Dirty water leaves our cleaning robot through a hose, which the cleaner unclips and lowers to a floor drain. Please design the rigid end piece that he holds. 800 a year.

Measure from the hose's end of the part. A corrugated hose, 38 mm outside, 31 mm bore, 7 mm pitch, is pushed in by 24 mm; it must hold and seal without a clamp. A spring clip for 40 mm, 20 mm wide, grips the part at 117 mm. A cap closes the other end: its socket starts at 180 mm with a bore of 38.9 mm, narrows by half a degree per side, and has its roof at 210 mm. A rubber ring with a 38 mm hole is stretched on at 145 mm.

Don't narrow the flow below the hose's bore. With the cap on and the hose lowered, about 1 m of water presses on it. Expect detergent, grit and drops on the floor.

Polypropylene stands detergent and knocks, and has enough give to grip a hose. The part is a tube 204 mm long, which reaches 24 mm into the cap.

The cap's taper sets the whole form. The neck has the same half degree per side, is 40 mm across under the clip and fits the cap's socket at its end. Bore and outside both narrow away from the hose, so the tube comes off one long core, and the cavity needs no slides.

At the hose's end a lead-in opens to 38.6 mm and narrows within 3 mm to 36 mm. From there the bore squeezes the hose's crests by 1 mm or a little more per side over the rest of the grip, which holds and seals it. A thicker sleeve, 47 mm across and 40 mm long, backs this part up.

Elsewhere the wall is 3 mm. The narrowest bore is 32.5 mm, still wider than the hose's 31 mm.

The model, in FreeCAD:

```python
"""Cuff. Behind its lead-in, the bore squeezes the hose's crests over their whole grip."""

import math
import FreeCAD as App
import Part
from FreeCAD import Vector

DRAIN_D = 38
SLEEVE, CUFF_NECK, CUFF_L, CUFF_WALL, HOLDER_AT = (47, 40), 40, 204, 3, 117
CUFF_LEAD = 3


def lean(angle):
    return math.tan(math.radians(angle))


def turned(profile):
    """Revolves corners (radius, z) about z."""
    points = [Vector(r, 0, z) for r, z in profile]
    section = Part.Face(Part.makePolygon(points + points[:1]))
    return section.revolve(Vector(0, 0, 0), Vector(0, 0, 1), 360)


def neck_r(z):
    """The cuff's neck tapers by half a degree."""
    return CUFF_NECK / 2 + (HOLDER_AT - z) * lean(0.5)


cuff = turned([(DRAIN_D / 2 + 0.3, 0), (SLEEVE[0] / 2, 0), (SLEEVE[0] / 2 - 0.5, SLEEVE[1] - 2), (neck_r(SLEEVE[1] + 2), SLEEVE[1] + 2), (neck_r(CUFF_L), CUFF_L),
               (neck_r(CUFF_L) - CUFF_WALL, CUFF_L), (neck_r(CUFF_LEAD) - CUFF_WALL, CUFF_LEAD)])

result = cuff
Part.show(result)
```
